Design the inner arm tube of a folding drone, from the centre clamp to the fold. Positions are from its inner end.

- The clamp has a 30 mm bore and grips the first 42 mm. An M4 key screw enters from above at 10 mm.
- A hinge fitting with a 30.1 mm socket is bonded over the outer end, from 270 to 304 mm, where it seats. A 4 mm rivet secures it from above at 280 mm.
- A rotor lifts with up to 100 N at 610 mm. Bending makes the rotor sway, so stiffness counts.
- Inside, two loose turns of power and signal leads need 27.5 mm of clear bore.
- Clips and a brace ring clamp round the outside between the two fittings.
- It works in crop spray, and every gram is flown.

2,000 a year.

The clamp and the socket set the outside at 30 mm, and the leads want 27.5 mm inside. That leaves at most 1.25 mm of wall, so I take stock tube with 1 mm and a 28 mm bore.

Bending is worst where the tube leaves the clamp: 100 N x 568 mm = 57 N m. With a section modulus of 639 mm³ that is 89 MPa. 7075-T6 yields at about five times as much, which leaves room for knocks on a thin wall. Taken as a plain 30 x 1 mm tube all the way to the rotor, the arm bends about 9 mm at full thrust.

The tube is sawn to 304 mm and drilled in a jig. Its two 4.1 mm holes go through the top wall only, at 10 and 280 mm. Both lie inside the fittings, so the free span has no hole in it. Anodising protects it from the spray.

CAD program (CadQuery, mm):

```python
"""Side tube."""

import cadquery as cq

FOLD_R = 400
TUBE_D, TUBE_WALL = 30, 1
RIVET_HOLE = 4.1
CLAMP_R = [65, 105, 105] * 2  # where each arm's tube begins
CLAMP_KEY = 10
FORK_SEAT = -31
FORK_RIVET = -55

start = CLAMP_R[0]
length = FOLD_R + FORK_SEAT - start
holes = [(CLAMP_KEY, 0), (FOLD_R + FORK_RIVET - start, 0)]

tube = cq.Workplane("YZ").circle(TUBE_D / 2).circle(TUBE_D / 2 - TUBE_WALL).extrude(length)
drills = cq.Workplane("XY").pushPoints(holes).circle(RIVET_HOLE / 2).extrude(TUBE_D)

result = tube.cut(drills)
```
